A steel column is braced at its foot by two triangular cheeks. Their sloping edges need closing, in a way that also gives flat absorber something to be glued to.

- Cheeks: steel, 4 mm thick, 80 mm apart inside. Each is a right triangle with legs of 212 mm along the column and along the foot plate.
- The outer face is to lie flush with the sloping edges, at 45°.
- Absorber: 100 x 276 mm, glued on flat.
- The brace takes a 120 N m fore-and-aft moment from the column, about 0.8 kN along the slope.
- Indoors; five a year.

The sloping edge is 212 x √2 = 300 mm long, but a plate set inside it loses length with its thickness. At 4 mm depth only 292 mm is left between column and foot plate. The plate is therefore 288 mm long and drops in with about 2 mm to spare at each end.

Its 80 mm width fills the gap between the cheeks, so the two long edges can be welded. That ties the cheeks together and turns two thin triangles into a closed brace. Even if the plate took the whole 0.8 kN, its 80 x 4 mm section would see 2.5 MPa.

S235 in the cheeks' own thickness welds evenly with them. The laser cuts it as a plain rectangle, with no holes. The absorber rests on it over nearly its full length and laps the cheeks' edges.

The model, in build123d:

```python
"""Gusset back."""

from functools import cache
from build123d import *

GUSSET_T = 4
GUSSET_W = 88
GUSSET_BACK = 288


def section(w, h, wall=0, r=0):
    with BuildSketch() as sketch:
        RectangleRounded(w, h, r) if r else Rectangle(w, h)
        if wall and r > wall:
            RectangleRounded(w - 2 * wall, h - 2 * wall, r - wall, mode=Mode.SUBTRACT)
        elif wall:
            Rectangle(w - 2 * wall, h - 2 * wall, mode=Mode.SUBTRACT)
    return sketch.sketch


def prism(sketch, height, at=Location(), mode=Mode.ADD):
    extrude(at * sketch, height, dir=Plane(at).z_dir, mode=mode)


def plate(w, h, t, r=2, about=(0, 0)):
    prism(section(w, h, r=r), t, Pos(*about))


@cache
def make_gusset_back():
    with BuildPart() as p:
        plate(GUSSET_W - 2 * GUSSET_T, GUSSET_BACK, GUSSET_T, 0)
    return p.part


result = make_gusset_back()
```
